A steel piston rod, case-hardened, ground and 4.98 mm in diameter, slides 5 mm to and fro through an aluminium wall. It needs a guide that also shuts in its seal.

- Seat in the wall: 10 H7, 2.5 mm deep, open at the front. The guide is fitted from there and may not stand proud.
- Behind the seat lies an O-ring, 5 × 1.5, in an open gland. The guide's rear face forms the gland's front wall.
- Air at 8 bar behind the seal pushes the guide forward with 25 N. There is no room for a ring or screw to hold it.
- Side load from the rod: up to about 280 N, at rest. Rod play about 0.02 mm.
- Greased for life; −10 to 90 °C.
- Quantity: 800 a year.

The fit alone has to hold this guide, so the outside is 10.035 mm for a 10 H7 seat. With a tolerance of −0.007 to +0.008 mm it is 0.013 to 0.043 mm tight. At 90 °C the aluminium grows about 0.004 mm more than the bronze over 10 mm, so the loosest pair stays 0.009 mm tight.

Phosphor bronze runs well on the hardened rod under grease. The bore is 5 mm once in place, for 0.02 mm of play; it is turned slightly over, as pressing closes it. The length is the full 2.5 mm of the seat. Less the chamfer, 280 N bears on 5 × 2.2 mm, which is about 25 MPa.

It is turned from bar. Outside, bore and rear face come from one chucking, so the seal's wall is square to the rod. A 0.3 mm chamfer at the rear edge leads it into the seat; another eases the front of the bore.

The part in OpenSCAD (millimetres):

```openscad
// Bush. Guides the rod and closes the gland of its seal.

$fn = 96;

EDGE = 0.3;  // chamfer on edges and lead-ins
BUSH_D = 10;
BUSH_BORE = 5;
BUSH_L = 2.5;
BUSH_PRESS = 0.035;
eps = 0.01;

// A hole down from its location, with a chamfered mouth.
module chamfered_hole(d, depth, mouth) {
    translate([0, 0, -depth])
        cylinder(h = depth + eps, d = d);
    translate([0, 0, -mouth])
        cylinder(h = mouth + eps, r1 = d / 2, r2 = d / 2 + mouth + eps);
}

module bush() {
    r = (BUSH_D + BUSH_PRESS) / 2;
    difference() {
        rotate_extrude()
            polygon([
                [0, 0],
                [r - EDGE, 0],
                [r, EDGE],
                [r, BUSH_L],
                [0, BUSH_L]
            ]);
        translate([0, 0, BUSH_L])
            chamfered_hole(BUSH_BORE, BUSH_L + eps, EDGE);
    }
}

bush();
```
